Technicians push a pluggable module home and pull it out by this finger grip on its swinging handle. Dimensions in millimetres, x from the middle, y from the module's front face, z from its lowest point.

- Handle bar: steel, 0.5 thick, z 12.05 to 12.55. It spans y 3.05 to 4.75 at the middle and 1.8 to 4.35 near the ends, where it bends down into cheeks at x 8.7.
- The handle turns 75 degrees forward about y 3.3, z 2.3. The nose below reaches z 11 behind y 2.8.
- When shut, the grip must rest on a fixed lug: front face y 5.4, 1.3 wide, top z 12.3.
- Pull 30 N, push 60 N.
- Room: z up to 13.4, 19 wide, nothing ahead of y 0.
- Blue, UL 94 V-0, up to 70 °C.
- Yearly need: 100,000.

Nylon PA6 V0, moulded straight over the bar, needs no fastener and can't slide off, because the bar bends down through it at both ends. It is 1.7 thick, which puts 0.6 above and below the steel so that the mould fills. Its underside is 0.45 above the nose.

It is 18.3 wide, with 0.3 rounded edges and a scallop front and back for the finger. At the waist it is 2.8 from front to back, and there it stiffens the thin bar against the pull.

The rear scallop is 0.04 short of the lug in the middle and all but touches its two edges, so a push goes into the lug at once. Even when it has bedded in, the contact is only 0.55 high and 1.3 wide: 60 / 0.715 = 84 MPa. Dry nylon bears about that at room temperature, but moist or at 70 °C it bears only about half, so the spot is likely to dent. Before the grip is made, the lug must rise from z 12.3 to 12.85, where the flat of the grip's back ends. The contact is then 1.1 high: 60 / 1.43 = 42 MPa. That is still about the limit for nylon that is either moist or hot, and when it is both it bears only about 30 MPa. So the grip must also be moulded in PA6 with 30% glass, in a V-0 grade, which bears about 60 MPa even then. The spot must be tested with moist grips at 70 °C.

The model, in CadQuery:

```python
"""Grip."""

import math

import cadquery as cq

WIDTH = 18.35
HALF = WIDTH / 2
BAIL_T, CHEEK_X, CHEEK_FRONT, CHEEK_END = 0.5, 8.7, 1.8, 8.9
BAIL_R = 4 * BAIL_T  # as spring strip asks, so the necks lean in just under the grip
NECK_END = 4.35
GRIP_HALF, GRIP_FRONT, GRIP_END, GRIP_R = 9.15, 1.1, 4.8, 0.3
GRIP_Z, GRIP_T = 11.45, 1.7
BAR_TOP = GRIP_Z + (GRIP_T + BAIL_T) / 2
BAR_FRONT = [(6, CHEEK_FRONT, 1), (2.6, 3.05, 4)]  # x, y: the bar follows the grip's scallop
BAR_BACK = [(6, NECK_END, 1), (5, 4.75, 1)]
GRIP_OUTLINE = [  # x, y: one half, from the front scallop to the rear one
    (0, 3.2, 13), (6.4, GRIP_FRONT, 2), (GRIP_HALF, GRIP_FRONT, 0.5), (GRIP_HALF, GRIP_END, 0.5), (7, GRIP_END, 0.7), (5.4, 7.25, 1.6), (0, 4.65, 6.5)]


def outline(workplane, corners):
    """A flat shape with rounded corners."""
    for i, (x, y, *rest) in enumerate(corners):
        radius = rest[0] if rest else 0
        corner = cq.Vector(x, y)
        back = (cq.Vector(*corners[i - 1][:2]) - corner).normalized()
        ahead = (cq.Vector(*corners[(i + 1) % len(corners)][:2]) - corner).normalized()
        half_angle = back.getAngle(ahead) / 2
        setback = radius / math.tan(half_angle)
        start, end = corner + back * setback, corner + ahead * setback
        workplane = workplane.lineTo(start.x, start.y) if i else workplane.moveTo(start.x, start.y)
        if radius:
            middle = corner + (back + ahead).normalized() * (radius / math.sin(half_angle) - radius)
            workplane = workplane.threePointArc((middle.x, middle.y), (end.x, end.y))
    return workplane.close()


def mirrored(half):
    """Corners of one half, and then of the other."""
    return half + [(-x, *rest) for x, *rest in reversed(half) if x]


def make_bar():
    """The bail's bar and its bends, as far as they run through the grip."""
    inner, bend_foot = CHEEK_X - BAIL_T, BAR_TOP - BAIL_T - BAIL_R
    strip = outline(cq.Workplane("XZ"), mirrored([
        (CHEEK_X, BAR_TOP, BAIL_R + BAIL_T), (CHEEK_X, bend_foot - 0.1),
        (inner, bend_foot - 0.1), (inner, BAR_TOP - BAIL_T, BAIL_R)])).extrude(-CHEEK_END)
    plan = outline(cq.Workplane("XY"), mirrored([
        *BAR_FRONT[::-1], (HALF, CHEEK_FRONT), (HALF, NECK_END), *BAR_BACK])).extrude(BAR_TOP)
    return strip.intersect(plan)


grip = (
    outline(cq.Workplane("XY", origin=(0, 0, GRIP_Z)), mirrored(GRIP_OUTLINE))
    .extrude(GRIP_T)
    .faces("<Z or >Z").edges().fillet(GRIP_R)
    .cut(make_bar())
)

result = grip
```
